- An intermediate reduction gear in a micro servo, turning loose on the output's 1.48 mm steel stem at about 1,000 rpm.
- Heights from the top of the bronze bush that it stands on. The output gear begins at 3.55 mm, with a 0.15 mm fillet round the stem there.
- Driven by an 8-tooth pinion, with free teeth from 0.8 to 2.05 mm; force 5 N at stall.
- Drives a 29-tooth wheel, from 2.1 to 3.2 mm; force 14 N at stall.
- Both neighbours turn on one axis, 5.7 mm from the stem; module 0.3, 20 degrees; profile shift +0.4 modules on the driving pinion, -0.4 on the driven wheel.
- Below the driving pinion, a wheel 8.76 mm across on that same axis fills 0.2 to 0.8 mm.
- It passes on a push on the output down to the bush.
- Greased; 200,000 needed a year.

With 38 teeth to each pair at this centre distance, the gear needs a 30-tooth wheel and a 9-tooth pinion. I mould both as one piece in steel, which avoids a staked joint between them. The bore is then reamed to 1.5 mm and the gear hardened.

The pinion is the tight spot. Its wall under the roots is 0.35 mm, and 14 N over 1.1 mm of face gives about 140 MPa in the teeth, so plastic is out. The wheel carries only 5 N and is 0.6 mm wide.

A hub, 1.1 mm long, lifts the wheel over the gear below it. It is 2.3 mm across, which leaves 0.17 mm to that gear's teeth, and it carries the output's push to the bush. The bore's ends are chamfered by 0.15 mm, which clears the stem's fillet. The pinion's tips are chamfered too, so the next wheel slides into mesh as it is lowered.

CAD program (FreeCAD, mm):

```python
"""Second gear. Origin under the wheel, 1.1 mm above the top of the bush."""

import math
import FreeCAD as App
import Part
from FreeCAD import Vector

COVER_H = 5.7
MIDDLE_H = 10.8
SPIGOT_H = 0.7
LOW_SEAM = COVER_H
HIGH_SEAM = LOW_SEAM + MIDDLE_H
DECK_TOP = HIGH_SEAM + SPIGOT_H
STAGES = [(8, 28, 0.6), (8, 30, 0.6), (9, 29, 1.1), (8, 30, 2.2)]
MODULE, PRESSURE_ANGLE = 0.3, 20
PINION, WHEEL = (0.4, 0.95, 0.3, 0), (-0.4, 1.1, 0.5, 0.035)
DEDENDUM = 1.25
END_PLAY = 0.05
END_FLOAT = 0.15
WHEEL_GAP = 0.35
RUNNING_GAP = 0.15
THRUST_H = 0.15
WHEEL_Z = [DECK_TOP + THRUST_H + END_PLAY + sum(stage[2] + WHEEL_GAP for stage in STAGES[:k]) for k in range(4)]
LEDGE_Z = WHEEL_Z[3] + STAGES[3][2] + RUNNING_GAP
PINION_TOP = [WHEEL_Z[2] - END_PLAY, WHEEL_Z[3] - END_FLOAT + END_PLAY, LEDGE_Z]
PIN_D = 1.2
SLIP = 0.02
EASE = 0.15
BUSH_BORE = 1.5
GEAR_BORE = [PIN_D + SLIP, BUSH_BORE, PIN_D + SLIP]
HUB_D, HUB_L = 2.3, [0, WHEEL_Z[1] - END_PLAY - DECK_TOP, 0]  # the second gear stands on the bush


def tip_diameter(teeth, form):
    """Outside diameter of a pinion or wheel."""
    shift, addendum, _, _ = form
    return MODULE * (teeth + 2 * shift + 2 * addendum)


def gear_outline(teeth, form):
    """Involute spur teeth with rounded roots, the first one on +x."""
    shift, _, root_radius, thinning = form
    pressure, pitch_r, step = math.radians(PRESSURE_ANGLE), MODULE * teeth / 2, 2 * math.pi / teeth
    base_r, root_r, tip_r = pitch_r * math.cos(pressure), pitch_r + MODULE * (shift - DEDENDUM), tip_diameter(teeth, form) / 2
    thickness = MODULE * (math.pi / 2 + 2 * shift * math.tan(pressure)) - thinning
    fillet_r = MODULE * root_radius
    centre_r = root_r + fillet_r
    fillet_turn = math.asin(fillet_r / centre_r)

    def polar(r, angle):
        return Vector(r * math.cos(angle), r * math.sin(angle), 0)

    def flank(r, k, side, turn=0):
        roll = math.acos(min(base_r / r, 1))
        angle = k * step + side * (thickness / 2 / pitch_r + math.tan(pressure) - pressure - math.tan(roll) + roll + turn)
        return polar(r, angle)

    edges = []
    for k in range(teeth):
        for side in (-1, 1):
            edges.append(Part.Arc(*[flank(r, k, side) for r in (base_r, 0.6 * base_r + 0.4 * tip_r, tip_r)]).toShape())
            # the root fillet touches the root circle and the radial foot of the flank
            centre = flank(centre_r, k, side, fillet_turn)
            low = flank(root_r, k, side, fillet_turn)
            high = flank(math.sqrt(centre_r**2 - fillet_r**2), k, side)
            middle = centre + ((low + high) * 0.5 - centre).normalize() * fillet_r
            edges.append(Part.Arc(low, middle, high).toShape())
            edges.append(Part.LineSegment(high, flank(base_r, k, side)).toShape())
        edges.append(Part.Arc(flank(tip_r, k, -1), polar(tip_r, k * step), flank(tip_r, k, 1)).toShape())
        edges.append(
            Part.Arc(
                flank(root_r, k, 1, fillet_turn),
                polar(root_r, (k + 0.5) * step),
                flank(root_r, k + 1, -1, fillet_turn),
            ).toShape()
        )
    return Part.Face(Part.Wire(Part.sortEdges(edges)[0]))


k = 1

(_, wheel_teeth, width), (pinion_teeth, _, _) = STAGES[k : k + 2]
length = PINION_TOP[k] - WHEEL_Z[k]

pinion = gear_outline(pinion_teeth, PINION).extrude(Vector(0, 0, length))
tip_r = tip_diameter(pinion_teeth, PINION) / 2
corner = [
    Vector(tip_r - EASE, 0, length),
    Vector(tip_r + EASE, 0, length - 2 * EASE),
    Vector(tip_r + EASE, 0, length),
]
chamfer = Part.Face(Part.makePolygon(corner + corner[:1])).revolve(Vector(0, 0, 0), Vector(0, 0, 1), 360)
pinion = pinion.cut(chamfer)

wheel = gear_outline(wheel_teeth, WHEEL).extrude(Vector(0, 0, width))
hub = Part.makeCylinder(HUB_D / 2, HUB_L[k], Vector(0, 0, -HUB_L[k]))
gear = wheel.fuse(pinion).fuse(hub).removeSplitter()

gear = gear.cut(Part.makeCylinder(GEAR_BORE[k] / 2, length + HUB_L[k], Vector(0, 0, -HUB_L[k])))
sink_r = GEAR_BORE[k] / 2 + EASE
for z, direction in ((length, -1), (-HUB_L[k], 1)):
    gear = gear.cut(Part.makeCone(sink_r, 0, sink_r, Vector(0, 0, z), Vector(0, 0, direction)))

result = gear.removeSplitter()
Part.show(result)
```
